Close a 16 litre disinfectant tank of PP for good, yet let staff fill it, let it breathe, and let them lift it. Datum: middle of the fogger's seam, y forward.

The tank's rim is 306 x 316 mm (R45) about (0, 5). It ends in a weld bead, 3 wide, with its top at z = 208. A curtain, 1.4 wide, stands 1.6 mm outside this bead, with its top at z = 206.75. The joint must be tight; each side loses 0.75 mm of melt.

At (0, -6) a round sleeve, 73 mm across, passes down into the tank. Air enters beside it, but the full level, z = 204, must not slop out.

A shroud is screwed to the tank and bears the lifting load of 19 kg. Its ledge lies above the cover at z = 218, outside x = ±123.5. Fingers must get under this ledge on both sides. A silicone plug for a 60 mm hole closes the filler, which a jug must reach in front, right of the sleeve. Yearly need: 1,000.

Only PP welds to PP, so the cover is moulded from it, 2.5 mm thick. Around its underside runs a bead that meets the tank's, 4 mm high, of which the hot plate melts 0.75. A curtain 1.6 mm outside it traps the flash, together with the tank's.

Two wells, 42 x 100 mm and 24 deep, lie at x = ±118. Each reaches from x = 97 to 139, so 26 mm are open to the fingers and the rest lies under the shroud's ledge. The hands pull on the ledge, and the cover carries none of the 19 kg.

The sleeve passes through a neck with a bore of 74.6 mm. The gap of about 0.8 mm all round lets air in. The neck rises to z = 230, which after welding leaves 24 mm above the full level against slopping.

The filler is at (70, 80), with a neck 10 mm deep that gives the plug a long seat.

The part in CadQuery (millimetres):

```python
"""Tank cover."""

import math
import cadquery as cq

SIDES = (-1, 1)


def tan(angle):
    return math.tan(math.radians(angle))


WALL = 3
PIPE_Y = -6
TANK = (306, 316)
TANK_Y = 5
TANK_R = 45
TANK_Z1 = 204
BEAD_H, MELT, TRAP, CURTAIN_T = 4, 0.75, 3, 1.4
COVER_Z, CURTAIN_H = TANK_Z1 + 2 * BEAD_H, BEAD_H - MELT - 0.5
TANK_COVER_T, FILL_AT, FILL_D, FILL_NECK, VENT_BORE, VENT_Z = 2.5, (70, 80), 60, 10, 74.6, 230
HOLD, HOLD_X, HOLD_R, HOLD_DEPTH = (42, 100), 118, 10, 24  # wells in the cover, from which fingers hook under the shroud's ledge


def peg(d, z0, z1, at, draft):
    """An upright round, d across at z0, that narrows toward z1 by the draft."""
    h = abs(z1 - z0)
    way = cq.Vector(0, 0, 1 if z1 > z0 else -1)
    return cq.Workplane(obj=cq.Solid.makeCone(d / 2, d / 2 - h * tan(draft), h, cq.Vector(*at, z0), way))


def tapered(size, r, z0, z1, draft, y=0, inset=0, x=0):
    """A rounded box that has its size, less the inset, at z0 and narrows toward z1."""

    def section(less):
        return cq.Sketch().rect(size[0] - 2 * less, size[1] - 2 * less).vertices().fillet(r - less).reset()

    end = section(inset + abs(z1 - z0) * tan(draft)).moved(cq.Location(cq.Vector(0, 0, z1 - z0)))
    return cq.Workplane("XY", origin=(x, y, z0)).placeSketch(section(inset), end).loft(ruled=True)


def rib(size, r, y, inset, t, z0, z1, draft=1):
    """An endless rib whose outside lies that far inside a rounded outline; it is t thick at its root, z0."""
    outside = tapered(size, r, z0, z1, draft, y, inset)
    return outside.cut(tapered(size, r, z0, z1, -draft, y, inset + t))


TANK_TOP = COVER_Z + TANK_COVER_T

t, vent = TANK_COVER_T, (0, PIPE_Y)
piece = tapered(TANK, TANK_R, COVER_Z, TANK_TOP, 1, TANK_Y, -TRAP).faces(">Z").edges().fillet(1.5)

# The curtain and the bead, down from the cover
piece = piece.union(rib(TANK, TANK_R, TANK_Y, -TRAP, CURTAIN_T, COVER_Z, COVER_Z - CURTAIN_H))
piece = piece.union(rib(TANK, TANK_R, TANK_Y, 0, WALL, COVER_Z, COVER_Z - BEAD_H))

for s in SIDES:
    piece = piece.union(tapered(HOLD, HOLD_R, TANK_TOP, TANK_TOP - HOLD_DEPTH - t, 2, PIPE_Y, -t, s * HOLD_X))
    piece = piece.cut(tapered(HOLD, HOLD_R, TANK_TOP, TANK_TOP - HOLD_DEPTH, 2, PIPE_Y, 0, s * HOLD_X))

result = (
    piece
    .union(peg(VENT_BORE + 2 * t, VENT_Z, TANK_TOP, vent, -1))  # the tank breathes between this neck and the sleeve, 24 above the full level once welded
    .cut(peg(VENT_BORE, VENT_Z, COVER_Z, vent, -1))
    .union(peg(FILL_D + 2 * t, TANK_TOP, TANK_TOP - FILL_NECK, FILL_AT, 0.5))
    .cut(peg(FILL_D, TANK_TOP, TANK_TOP - FILL_NECK, FILL_AT, 0.5))
)
```
